A 20 g outrunner motor has to be carried on the soft foam nose of a hand-thrown RC aircraft. From the motor's axis, the nose has a flat top 5.5 mm up, 39 mm wide and free for 29 mm aft of its front face, and a flat underside 9 mm down, 27 mm wide and free for 17 mm. Its sides are free from 0.7 mm above the axis up, for 3 mm aft of the face; below that is the wing's edge. A foam cover closes over the nose: its notch leaves room for 3.3 mm aft of the face and up to 7.8 mm above the axis, and behind the notch the room is 39.6 mm wide and reaches 8.5 mm above the axis. Over the middle both open into an arch of 13 mm radius about the axis, under which the wires pass. The motor has two ears 35 mm apart for 2.2 x 8 tapping screws, a 9 mm tube standing 2.6 mm behind them and a shaft end standing 4.3 mm behind. Its wires pass over the top and drop into an 18 mm wide channel that starts 11 mm aft of the face. Loads are 3 N of thrust, 0.042 N m of torque and 8 N in a hard landing; 20,000 a year.

Foam can't hold screws, so the mount spreads the motor's load over the nose and is glued there. It is injection moulded in PA6, which is tough in a knock and takes tapping screws.

A 2 mm wall covers the nose face. Two arms reach 28 mm over the top and a jaw 16 mm under it, 1.8 to 1.9 mm thick at the wall and thinner toward their ends, so the nose is gripped from both sides. In a hard landing the motor's weight acts some 15 mm ahead of the foam: 8 × 15 = 120 N mm, which the 28 mm arms hold with 120 / 28 = 4.3 N at their ends. The arms stand 19 mm apart, which leaves the wires' channel open.

The ears sit on two 6.4 mm bosses, 6 mm high, so the shaft's end clears the wall by 1.7 mm. Between them a collar with a 9.3 mm bore centres the motor's tube, and low ribs tie the three together. The arms' six small holes need a slide from above.

The part in CadQuery (millimetres):

```python
"""Motor mount. X runs aft, y to the right wing and z up; the nose's front face is at x = 2, the motor's axis at y = 0 and z = 2.5."""

import math
import cadquery as cq

FINE_DRAFT = 1  # of the small plastic mouldings
GLUE = 0.05  # bond line
INSIDE_R = 0.5  # in the corners of the small plastic mouldings
NOSE_X = 2  # the face that the motor mount bears on
NOSE_BLOCK = (NOSE_X, 39, 19.5, 8)  # its top carries the mount's arms
COVER_NOTCH_X = 5.3  # rear end of the cover's notch, which clears the cheeks
THRUST_Z = 2.5
WALL_T, MOUNT_W, MOUNT_R = 2, 43, 1.5
MOUNT_SHOULDER_Z, MOUNT_CHEEK_Z = -3, 3.2
MOUNT_ARM_X, MOUNT_WEB_X, MOUNT_ARM_T, MOUNT_GAP = 30, 12.5, 1.7, 19
MOUNT_JAW_X, MOUNT_JAW_W, MOUNT_JAW_Z = 18, 26, -6.5
MOUNT_HOLES = [(8.5, 13, 3.4), (21, 14.5, 3.4), (27, 14.5, 1.3)]  # x, y, diameter
BOSS_L, BOSS_D, EAR_PITCH, PILOT_HOLE = 6, 6.4, 35, 1.75
COLLAR_D = 12.6
TUBE_D = 9
BEARING_D = 7
SIDES = (-1, 1)  # left, right


def tan(degrees):
    return math.tan(math.radians(degrees))


def block(y0, y1, z0, z1, length, draft):
    """A pad: a rectangle at the nose's front face that narrows by its draft on the way aft."""
    return (
        cq.Workplane("YZ", origin=(NOSE_X, (y0 + y1) / 2, (z0 + z1) / 2))
        .rect(abs(y1 - y0), z1 - z0)
        .extrude(length, taper=draft)
    )


def cone(r0, r1, length, x=NOSE_X - WALL_T, y=0):
    """A cone at the motor's height that runs forward from x."""
    return cq.Workplane(obj=cq.Solid.makeCone(r0, r1, length, cq.Vector(x, y, THRUST_Z), cq.Vector(-1, 0, 0)))


def mount_holes(top):
    pins = cq.Workplane("XY", origin=(0, 0, NOSE_BLOCK[3] - 1))
    for x, y, d in MOUNT_HOLES:
        pins = pins.pushPoints([(x, side * y) for side in SIDES]).circle(d / 2).extrude(top - NOSE_BLOCK[3] + 1)
    return pins


top, under = NOSE_BLOCK[3] + MOUNT_ARM_T, MOUNT_JAW_Z - MOUNT_ARM_T
face = cq.Plane((NOSE_X - WALL_T, 0, THRUST_Z), (0, 1, 0), (-1, 0, 0))

half = [(MOUNT_JAW_W / 2 + 1.5, under - 0.2), (MOUNT_W / 2, MOUNT_SHOULDER_Z), (MOUNT_W / 2, top + 0.4)]
wall = cq.Sketch().polygon([*half, *[(-y, z) for y, z in reversed(half)], half[0]]).vertices().fillet(MOUNT_R)
mount = (
    cq.Workplane(cq.Plane((NOSE_X, 0, 0), (0, -1, 0), (-1, 0, 0)))
    .placeSketch(wall)
    .extrude(WALL_T, taper=FINE_DRAFT)
    .union(block(-NOSE_BLOCK[2], NOSE_BLOCK[2], NOSE_BLOCK[3] - 0.1, top + 0.1, MOUNT_ARM_X - NOSE_X, draft=0.6))  # the two arms and their web
    .union(block(-MOUNT_JAW_W / 2, MOUNT_JAW_W / 2, under, MOUNT_JAW_Z + 0.1, MOUNT_JAW_X - NOSE_X, draft=0.6))  # the jaw under the nose
)
mount = (
    mount.edges("|Y")
    .edges(cq.selectors.BoxSelector((NOSE_X - GLUE, -MOUNT_W, MOUNT_JAW_Z), (NOSE_X + GLUE, MOUNT_W, NOSE_BLOCK[3])))
    .fillet(INSIDE_R)
)
for side in SIDES:  # cheeks
    mount = mount.union(
        block(side * (NOSE_BLOCK[2] - 0.1), side * (MOUNT_W / 2 - 0.4), MOUNT_CHEEK_Z, top - 0.4, COVER_NOTCH_X - NOSE_X - 0.3, draft=FINE_DRAFT)
    )

gap = (
    cq.Workplane("XY", origin=(0, 0, THRUST_Z))
    .polyline([(MOUNT_WEB_X, -MOUNT_GAP / 2), (MOUNT_ARM_X + 1, -MOUNT_GAP / 2 - 0.4), (MOUNT_ARM_X + 1, MOUNT_GAP / 2 + 0.4), (MOUNT_WEB_X, MOUNT_GAP / 2)])
    .close()
    .extrude(top)
    .edges("|Z and <X")
    .fillet(4)
)
mount = mount.cut(gap)

for side in SIDES:
    mount = mount.union(cone(BOSS_D / 2, BOSS_D / 2 - BOSS_L * tan(FINE_DRAFT), BOSS_L, y=side * EAR_PITCH / 2))
mount = mount.union(cone(COLLAR_D / 2 - 0.7, COLLAR_D / 2 - 0.7 - BOSS_L * tan(FINE_DRAFT), BOSS_L - 0.2))  # the collar that pilots the motor
mount = (
    mount.edges("%CIRCLE")
    .filter(lambda e: abs(e.Center().x - (NOSE_X - WALL_T)) < GLUE and e.radius() > BOSS_D / 2 - GLUE)
    .fillet(INSIDE_R)
)

ribs = cq.Workplane(face).box(EAR_PITCH - BOSS_D / 2, 1.2, BOSS_L / 2, centered=(True, True, False))
mount = (
    mount.union(ribs)  # ribs between collar and bosses
    .cut(cone(TUBE_D / 2 + 0.1, TUBE_D / 2 + 0.1 + BOSS_L * tan(0.6), BOSS_L))
    .cut(cq.Workplane(face).circle(BEARING_D / 2 - 0.3).extrude(WALL_T, both=True))  # room behind the shaft's end; the foam closes it
)
for side in SIDES:
    mount = mount.cut(
        cone(PILOT_HOLE / 2 - 2 * BOSS_L * tan(0.6), PILOT_HOLE / 2, 2 * BOSS_L, x=NOSE_X - WALL_T + BOSS_L, y=side * EAR_PITCH / 2)
    )
mount = mount.cut(mount_holes(top + 1))

result = mount
```
